On a hand-steered stacker the traction motor stands on top of a hollow steering post and turns with it. This part joins post, motor and steering handle. Datum: the post's axis and top face; angles from straight ahead.

- Post: 60 mm diameter, bore 22, standing 3.5 mm above a fixed housing 116 mm wide. On a 44 mm circle it has five M8 threads and, in the sixth place, at 30 degrees, an 8 mm dowel 10 mm proud.
- Motor: four M6 feet on a 140 mm circle, at 45 degrees. Its 22 mm spigot reaches into the post's bore, so the feet must stand square to it.
- Handle brackets: two 10 mm steel plates, 48 mm over both, 62 to 88 mm behind the axis, welded on.
- A 2 mm sheet shroud round the motor is fixed here and passes a 196 mm opening above.
- Two fixed posts, 25 mm in diameter and 113 mm from the axis, at -101.5 and 81.5 degrees, must stop the steering at -90 and 70.
- Hand force 400 N at 720 mm.
- 800 a year.

One flat plate can carry all of this: a 184 mm disc of 15 mm S355, which leaves room for the shroud in the 196 mm opening. A lug 20 mm wide reaches out to 122 mm and meets the stop posts. The hand force gives 288 N m, or 2.6 kN at the lug. That bends its root with about 50 MPa.

The outline is laser-cut. Welding the handle brackets pulls the plate, so the fits come afterwards. A 60 mm recess, 3 mm deep, then seats the post and leaves 0.5 mm above the housing. Four shallow motor seats are milled square to it.

The M8 screws are countersunk, because the motor sits right above them. The dowel hole fixes the handle's direction. The 24 mm centre hole clears the motor's spigot, which the post guides. Four M5 threads in the rim hold the shroud.

CAD program (build123d, mm):

```python
"""Steering head. Carries motor, tiller and drum; its lug meets the steering stops. z = 0 is the plate's underside, 3 mm below the post's top face; x points straight ahead"""

import math
from build123d import *

CLEAR = {3: 3.4, 4: 4.5, 5: 5.5, 6: 6.6, 8: 9, 10: 11, 14: 15}  # clearance holes
COUNTERSINK = 18
POST_TOP_PCD = 44
POST_DOWEL = (8, 20)
DOWEL_PLAY = 0.05
B51112 = (60, 85, 17)
TURRET_R, TURRET_T, TURRET_LUG, TURRET_LUG_WIDTH = 92, 15, 122, 20  # the steering head plate
TURRET_RECESS, TURRET_HOLE, MOTOR_SEAT = 3, 24, (20, 0.5)  # recess and seats are milled after welding
MOTOR_PCD = 140
DRUM_SCREWS = (50, 140, 220, 310)
DRUM_THREAD = 10


def polar(radius, angle, centre=(0, 0)):
    return (centre[0] + radius * math.cos(math.radians(angle)), centre[1] + radius * math.sin(math.radians(angle)))


def circle_of(diameter, count, start=0):
    return [polar(diameter / 2, start + 360 * k / count) for k in range(count)]


def contour(points, closed=True):
    """Lines through points (u, v); a third number rounds that corner."""
    return rounded([Vector(p[0], p[1]) for p in points], [p[2] if len(p) > 2 else 0 for p in points], closed)


def rounded(spots, radii, closed):
    stops = []
    for k, (here, radius) in enumerate(zip(spots, radii)):
        if radius <= 0:
            stops.append((here, None, here))
            continue
        back, on = (spots[k - 1] - here).normalized(), (spots[(k + 1) % len(spots)] - here).normalized()
        half = math.radians(back.get_angle(on)) / 2
        reach, bulge = radius / math.tan(half), radius / math.sin(half) - radius
        stops.append((here + back * reach, here + (back + on).normalized() * bulge, here + on * reach))
    edges = []
    for k, (start, middle, end) in enumerate(stops):
        if middle is not None:
            edges.append(Edge.make_three_point_arc(start, middle, end))
        following = stops[(k + 1) % len(stops)][0]
        if (closed or k < len(stops) - 1) and (following - end).length > 1e-6:
            edges.append(Edge.make_line(end, following))
    return edges


def outline(points):
    """The face inside a contour, looking up."""
    area = sum(a[0] * b[1] - a[1] * b[0] for a, b in zip(points, [*points[1:], points[0]]))
    return Face(Wire(contour(points if area > 0 else points[::-1])))


def frame(origin, z=(0, 0, 1), x=None):
    """A place with its z, and if given its x, along these directions."""
    return (Plane(origin, z_dir=z) if x is None else Plane(origin, x_dir=x, z_dir=z)).location


def drill(at, diameter, depth, point=True):
    """The room that a drill takes along -z of a place; its point lies beyond the depth."""
    tip = diameter * 0.3 if point else 0
    return at * Solid.revolve(Plane.XZ * outline([(0, 0), (0, -depth - tip), (diameter / 2, -depth), (diameter / 2, 0)]), 360, Axis.Z)


def tapped(at, size, pitch, depth):
    """A blind thread, and the tap drill three pitches beyond it."""
    return [drill(at, size, depth, point=False), drill(at, round(size - pitch, 1), depth + 3 * pitch)]


POST_DOWEL_AT, *POST_SCREWS = circle_of(POST_TOP_PCD, 6, 30)  # the dowel clocks the head
MOTOR_FEET = circle_of(MOTOR_PCD, 4, 45)


def countersunk(at, depth):
    """ISO 10642 M8 seat and its clearance hole."""
    size, head = 8, COUNTERSINK
    return at * Solid.revolve(Plane.XZ * outline([(0, 0), (0, -depth), (CLEAR[size] / 2, -depth), (CLEAR[size] / 2, (CLEAR[size] - head) / 2), (head / 2, 0)]), 360, Axis.Z)


def drum_screw(angle, radius=TURRET_R):
    return frame((*polar(radius, angle), TURRET_T / 2), (*polar(1, angle), 0))


def steering_head_blank():
    with BuildPart() as blank:
        with BuildSketch():
            Circle(TURRET_R)
            Rectangle(TURRET_LUG, TURRET_LUG_WIDTH, align=(Align.MIN, Align.CENTER))
            Circle(TURRET_HOLE / 2, mode=Mode.SUBTRACT)
        extrude(amount=TURRET_T)
    return blank.part


with BuildPart() as head:
    add(steering_head_blank())
    add([drill(Pos(*POST_DOWEL_AT, TURRET_T), POST_DOWEL[0] + DOWEL_PLAY, TURRET_T), *(drill(Pos(*p, TURRET_T), 6, TURRET_T) for p in MOTOR_FEET)], mode=Mode.SUBTRACT)
    add(drill(frame((0, 0, 0), (0, 0, -1)), B51112[0], TURRET_RECESS, point=False), mode=Mode.SUBTRACT)
    add([drill(Pos(*p, TURRET_T), *MOTOR_SEAT, point=False) for p in MOTOR_FEET], mode=Mode.SUBTRACT)
    add([countersunk(Pos(*p, TURRET_T), TURRET_T) for p in POST_SCREWS], mode=Mode.SUBTRACT)
    add([cut for angle in DRUM_SCREWS for cut in tapped(drum_screw(angle), 5, 0.8, DRUM_THREAD)], mode=Mode.SUBTRACT)

result = head.part
```
